A dredging crawler runs on two rubber tracks, and each passes round a plain idler at the front. This part is the idler's running wheel, carried by a turned steel hub.
- The hub offers a seat of 64 mm diameter against a shoulder of 70 mm, and can be welded.
- The track's inner face must run at a radius of 115 mm.
- Two rows of guide horns, 20 mm high and 26 mm apart at their roots, run astride the wheel and steer the track.
- Radial load: up to 15.5 kN when a blow drives the idler back to its stop.
- Speed: about 17 rpm, in silt and gravel under water.
- Needed: 80 a year.

The horns settle the thickness. Between rows 26 mm apart, a 19.05 mm plate leaves about 3.5 mm on each side, enough for grit to escape while the track is still guided. A flat disc of that plate needs no rim or machining, so I laser-cut it from S355, 230 mm across, and weld it to the hub through a 64.4 mm bore.

Six 44 mm holes on a 148 mm circle take out 1.4 kg and let silt fall through. They leave a rim 19 mm deep. If the whole 15.5 kN lands over one hole, the rim bends as a short beam: 15,500 × 44 / 8 over 1,146 mm³ gives 74 MPa, far below the steel's 345 at this thickness. The spokes between holes are 30 mm wide. It is painted after welding.

The model, in CadQuery:

```python
"""Idler disc."""

import math
import cadquery as cq

T19 = 19.05
TRACK_IN = 115
IDLER_HUB_D = 64


def polar(r, angle):
    return (r * math.cos(math.radians(angle)), r * math.sin(math.radians(angle)))


def circle_of(pcd, count, start=0):
    return [polar(pcd / 2, start + 360 * k / count) for k in range(count)]


result = (
    cq.Workplane("XY")
    .circle(TRACK_IN)
    .circle((IDLER_HUB_D + 0.4) / 2)
    .pushPoints(circle_of(148, 6))
    .circle(44 / 2)
    .extrude(T19)
)
```
